- Insulating body of the socket into which a roughness pickup plugs; it carries four sprung contacts.
- Datum: the holder's mouth, depths measured inward along its axis.
- Holder: acetal, seat ⌀5.6 from 10 to 14 mm deep, then a shoulder to ⌀4.2.
- Pickup: a sleeve, ⌀5 inside, enters to 9.8 mm; inside it an insert ends at 4 mm.
- Contacts: ⌀1 x 11, starting 5 mm deep, at y/z ±1.35/0.3 and ±0.8/−1.15 mm. Leads are soldered to their rear ends.
- A ⌀1 steel pin comes in from above at 6.5 mm deep, its tip 1.3 mm above the axis. It keys the pickup and must be held here.
- Plugging force about 3 N; signals at 10 kHz.
- 1,500 needed yearly.

Leads are soldered to contacts that sit in walls half a millimetre thick. PEEK insulates and takes that heat, where a softer plastic could let a contact shift. I turn it from rod and drill it in a jig.

The rear 4 mm is ⌀5.7, a 0.1 mm press in the acetal seat. The front 5 mm is a ⌀4.85 nose that enters the sleeve with 0.15 mm to spare and stops 1 mm short of the insert. Its front edge is chamfered to find the sleeve.

Four ⌀1.05 holes run right through, so the 11 mm contacts stand out 2 mm behind for soldering. The walls between the closer holes and out to the nose are about 0.5 mm. The blind hole for the steel pin comes down from the top, between the two upper contacts. The pin then locks the socket in the holder as well.

The model, in CadQuery:

```python
"""Pickup socket. Its origin lies in the face of its base; the nose enters the pickup's sleeve."""

import math
import cadquery as cq

HOLDER_BORE_L = 14
SOCKET_SEAT = 5.6
SLEEVE_L = 10
SOCKET_NOSE_D = 4.85
GUIDE_PIN_X = 6.5
GUIDE_PIN_D = 1
GUIDE_PIN_TIP = 1.3
CONTACT_D = 1
CONTACT_L = 11
CONTACTS = [(-1.35, 0.3), (-0.8, -1.15), (1.35, 0.3), (0.8, -1.15)]  # upper coil, lower coil, their middle, and the barrel's ground
MOULDED_PRESS = 0.1
BOND = 0.05  # a drilled hole is so much larger than what is bonded in it


def tan(degrees):
    return math.tan(math.radians(degrees))


def drilled(d, x, top, bottom):
    """A blind hole that ends in the drill's point."""
    return (
        cq.Workplane("XZ", origin=(x, 0, 0))
        .polyline([(0, top), (d / 2, top), (d / 2, bottom), (0, bottom - d / 2 / tan(59))])
        .close()
        .revolve(360, (0, 0, 0), (0, 1, 0))
    )


def turned(points):
    """Revolves (length, radius) points about x."""
    return cq.Workplane("XZ").polyline(points).close().revolve(360, (0, 0, 0), (1, 0, 0))


base, nose, end = (SOCKET_SEAT + MOULDED_PRESS) / 2, SOCKET_NOSE_D / 2, HOLDER_BORE_L - SLEEVE_L
socket = turned([(-SLEEVE_L / 2, 0), (-SLEEVE_L / 2, nose - 0.1), (0.3 - SLEEVE_L / 2, nose), (0, nose), (0, base), (end - 0.3, base), (end, base - 0.3), (end, 0)])
contacts = (
    cq.Workplane("YZ", origin=(end, 0, 0))
    .pushPoints(CONTACTS)
    .circle((CONTACT_D + BOND) / 2)
    .extrude(-CONTACT_L)
)
guide_pin = drilled(GUIDE_PIN_D + BOND, GUIDE_PIN_X - SLEEVE_L, base, GUIDE_PIN_TIP)

result = socket.cut(contacts).cut(guide_pin)
```
